- The core of a small crawler wheel, which can also drive a larger air wheel outside it.
- Distances are from the robot's middle, outwards along the axle.
- Axle: 14.98 mm, with a 5 × 5 × 18 round-ended key from 83 to 101. A sleeve's end at 82 is the stop. A nut of 24.96 mm diameter, or a 22 mm washer, clamps at 104.
- Hull: a fixed boss of 42 mm diameter reaches out to 81.
- Rubber tyre: 120 mm outside, 90.1 mm bore, from 72 to 100, with 98.4 mm recesses in both ends. It is bonded to its seat, and the bond carries the torque.
- Retaining disc: seats at 97, bored 40.1 mm, with three M5 screws on a 66 mm circle.
- Air wheel: its 40 mm face seats at 108, with two opposite 4 mm pins on a 32.5 mm circle that stand out 4.5 mm.
- Torque: up to 14 N m on one wheel. Sewage and grit.
- 1,200 a year.

Nearly everything here is round about the axle, so I turn it from 6061-T6 bar.

A 98 mm flange, 2 mm thick, stops the tyre on the hull side. The 90 mm seat runs from there to the disc. Inside, a recess of 78 mm diameter and 10 mm depth passes over the hull's boss with 1 mm to spare at its end and takes out weight. That leaves a web 15 mm thick, lightened by six 17 mm holes.

The key sets the stress: 14 N m / 7.5 mm = 1.87 kN, on 13 mm of straight length and 2 mm of height, is 72 MPa. The alloy yields near 276 MPa.

A 25 mm socket, 4 mm deep, lets the nut clamp the web while its outer end stands free to centre the air wheel. I drill four pin holes for the two pins, so that the air wheel goes on at any quarter turn. At 14 N m each pin presses with 431 N, or 24 MPa.

The part in CadQuery (millimetres):

```python
"""Wheel hub."""

import cadquery as cq

PITCH = {2: 0.4, 2.5: 0.45, 3: 0.5, 4: 0.7, 5: 0.8, 6: 1, 8: 1.25}  # ISO metric coarse
KEYWAY = {3: (1.8, 1.4), 4: (2.5, 1.8), 5: (3, 2.3)}  # DIN 6885: depth in shaft and hub
LEAD = 0.5  # lead-in of bores and shaft ends
AXLE_D = 15
SMALL_Y = 72
SMALL_SEAT = 90
HUB_FLANGE, HUB_BOSS, HUB_RECESS, HUB_FACE, HUB_FLOOR, HUB_Y = 98, 40, 78, 82, 104, 108
DISC_Y = 97
DISC_PCD = 66
HUB_HOLES = (17, 59)
DRIVE_PCD, DRIVE_PIN, DRIVE_PIN_SEAT = 32.5, (4, 10), 5.5  # two pins of the air wheel's adaptor stand in the hub's four holes
NUT_D = 25


def stepped(start, *steps, ends=(LEAD, LEAD)):
    """Radius and place along a row of diameters, each given as (diameter, where it ends), with a chamfer at both ends (negative in a bore)."""
    line, z = [], start
    for d, to in steps:
        line += [(d / 2, z), (d / 2, to)]
        z = to
    (r0, z0), (r1, z1), (a, b) = line[0], line[-1], ends
    return [(r0 - a, z0), (r0, z0 + abs(a)), *line[1:-1], (r1, z1 - abs(b)), (r1 - b, z1)]


def bored(start, *steps, ends=(LEAD, LEAD)):
    return stepped(start, *steps, ends=(-ends[0], -ends[1]))


def tap_drill(size, pitch=None):
    return round(size - (pitch or PITCH[size]), 2 if size < 3 else 1)


def thread_depth(size, reach, pitch=None):
    return round(reach + 1.5 * (pitch or PITCH[size]) + 0.1, 1)


def tapped(holes, size, reach, pitch=None):
    """A blind thread for a screw whose tip comes so deep."""
    deep = thread_depth(size, reach, pitch)
    return holes.cboreHole(tap_drill(size, pitch), size, deep, thread_depth(size, deep, pitch))


def hub_keyway(bore, width):
    return cq.Workplane("XY").box(bore / 2 + KEYWAY[width][1], width, 400, centered=(False, True, True))


disc_face = cq.Workplane("XY", origin=(0, 0, DISC_Y))
boss_face = cq.Workplane("XY", origin=(0, 0, HUB_Y))

outside = stepped(SMALL_Y, (HUB_FLANGE, SMALL_Y + 2), (SMALL_SEAT, DISC_Y), (HUB_BOSS, HUB_Y))
inside = bored(SMALL_Y, (HUB_RECESS, HUB_FACE), (AXLE_D, HUB_FLOOR), (NUT_D, HUB_Y))
hub = (
    cq.Workplane("XZ")
    .polyline(outside + inside[::-1])
    .close()
    .revolve(360, (0, 0, 0), (0, 1, 0))
    .cut(hub_keyway(AXLE_D, 5))
)
hub = tapped(hub.copyWorkplane(disc_face).polarArray(DISC_PCD / 2, 0, 360, 3), 5, 7)
hub = (
    hub.copyWorkplane(boss_face)
    .polarArray(DRIVE_PCD / 2, 45, 360, 4)
    .hole(DRIVE_PIN[0] + 0.1, DRIVE_PIN[1] - DRIVE_PIN_SEAT + 0.5)
)
hub = (
    hub.copyWorkplane(disc_face)
    .polarArray(HUB_HOLES[1] / 2, 30, 360, 6)
    .hole(HUB_HOLES[0], DISC_Y - HUB_FACE)
)

result = hub
```
